Needed: a bracket for a folding aerial on the flank of a racing drone. One design serves both flanks, turned half round, so 40,000 a year.

Datum: the aerial's pivot, with z up and y toward the craft.
- The flank is an upright plate, 2 mm thick, its outer face at y = 7. It has a 2.2 mm hole 15 mm below the pivot, for an M2 screw, and a 3.2 mm hole 9.5 mm below.
- The pivot's axis lies across the craft and slopes 35° down going outward.
- The aerial's knuckle is 4 mm thick, with flat sides 3 mm from the pivot. An M2 x 12 screw with a 0.5 mm spring washer and a 2.2 mm lock nut squeezes it, so that friction holds it.
- It swings 180°, from folded forward to folded back, and must stop at both ends.
- The aerial is 101 mm long, weighs a few grams and gets knocked in crashes.

Friction needs two ears that the screw can pull together on the knuckle. The slot between them is 4.04 mm wide, so they close at once, and each ear is about 2 mm thick. That makes the fork 8 mm over the ears; with washer and nut 10.7 mm of the 12 mm screw is used.

The ears are tilted 35° to suit the pivot. The web that joins them passes 3.03 mm below it, so the knuckle's flat sides come to rest there at both ends of the swing. No separate stop is needed.

A foot, 6 mm wide and 2.5 mm thick, lies against the flank. One screw holds it, and a 3 mm peg, 1.8 mm long, goes into the plate's second hole so that a knock can't turn the fork round the screw.

The part is moulded in PA6-GF30, stiff enough for thin ears. The pivot hole is drilled afterwards through both ears in one pass, which keeps them in line.

CAD program (CadQuery, mm):

```python
"""Antenna fork. Its origin is the pivot; the side plate lies at y = FORK_OUT."""

import cadquery as cq

CLEAR = 2.2
SIDE_T = 2
FORK_OUT = 7
FORK_LEAN = 35
FORK_W = 6
FORK_SCREW = -15
FORK_PEG = -9.5
FORK_T = 2.5
PEG_D = 3
KNUCKLE_T = 4

# z along the pivot, y the way the antenna swings
knuckle = (
    cq.Workplane("XY")
    .moveTo(-FORK_W / 2, -6)
    .lineTo(FORK_W / 2, -6)
    .lineTo(FORK_W / 2, 0)
    .threePointArc((0, FORK_W / 2), (-FORK_W / 2, 0))
    .close()
    .extrude(KNUCKLE_T, both=True)
    .cut(cq.Workplane("XY").box(2 * FORK_W, FORK_W + 0.06, KNUCKLE_T + 0.04))
    .faces(">Z")
    .workplane(origin=(0, 0, 0))
    .hole(CLEAR)
    .rotate((0, 0, 0), (1, 0, 0), 90 + FORK_LEAN)
)

upright = cq.Workplane("XY", origin=(0, FORK_OUT - FORK_T / 2, -19)).box(
    FORK_W, FORK_T, 16.3, centered=(True, True, False)
)

side = cq.Workplane("XZ", origin=(0, FORK_OUT, 0))
peg = side.center(0, FORK_PEG).circle(PEG_D / 2).extrude(0.2 - SIDE_T)  # keeps the fork from turning
screw_hole = side.center(0, FORK_SCREW).circle(CLEAR / 2).extrude(FORK_T)

result = knuckle.union(upright).union(peg).cut(screw_hole)
```
